A lithium pouch cell, 31.5 x 20 x 5 mm, lies in a small plastic box worn on the arm. It needs holding down without screws or clamps, and its upper face needs guarding: the lowest socket on the circuit board above hangs 6.0 mm over the floor that the cell is stuck to. The same piece should do both jobs, one under the cell and one on top.

The last 4.5 mm of the cell's length is its protection board, which is thinner than the pouch and should stay free. The box floor has a recess of 32.5 x 21 mm for the cell. The pouch may swell a little with age, and the cell is replaced now and then. Twenty a year, for ten boxes.

Holding and guarding both call for something soft that sticks, so this is double-sided foam tape, laser-cut.

It covers the pouch and nothing else: 31.5 - 4.5 = 27 mm long and 20 mm wide. The protection board stays free, and the pad lies inside the recess. The corners are rounded to 1 mm, since a sharp corner of tape is the first to lift.

A full pad of ordinary tape would give no way to get the cell out again: it would have to be pried off, and that can pierce a lithium pouch. So the tape has a removable adhesive on the face away from the cell, and a ribbon of 0.05 mm polyester film, 10 mm wide and 40 mm long, goes across under the lower pad. It comes up beside the cell, on the side away from the leads, through the 0.5 mm that the recess leaves there. Its last 14 mm lie folded over the upper pad, short of the lowest socket, and give two fingers a grip once the board is out.

The thickness is 0.4 mm. On top of the cell that leaves 0.2 mm under the lowest socket, so the board goes in without touching. If the pouch swells, it meets foam before a hard edge. The upper pad keeps its liner, a 0.05 mm film, on top, or a swollen cell would stick to the socket and be tugged when the board is lifted out. The program draws the pad alone, since the liner comes with the tape and the ribbon is a loose strip. With 0.05 mm each for ribbon and liner, 0.1 mm of the gap is left. Two pads of 0.5 mm would already fill the 1.0 mm that a new cell leaves.

The part in build123d (millimetres):

```python
"""Cell tape."""

from build123d import *

CELL = (31.5, 20, 5)
TAPE_T = 0.4  # without the upper pad's liner and the ribbon under the lower pad, 0.05 each; the adhesive away from the cell is removable
CELL_HEAD = 4.5  # the end of it that its protection board takes
CELL_TAPE, CELL_TAPE_R = (CELL[0] - CELL_HEAD, CELL[1]), 1  # one pad holds the pouch, a second guards its whole top from the board's sockets

with BuildPart() as tape:
    with BuildSketch():
        RectangleRounded(*CELL_TAPE, CELL_TAPE_R)
    extrude(amount=TAPE_T)

result = tape.part
```
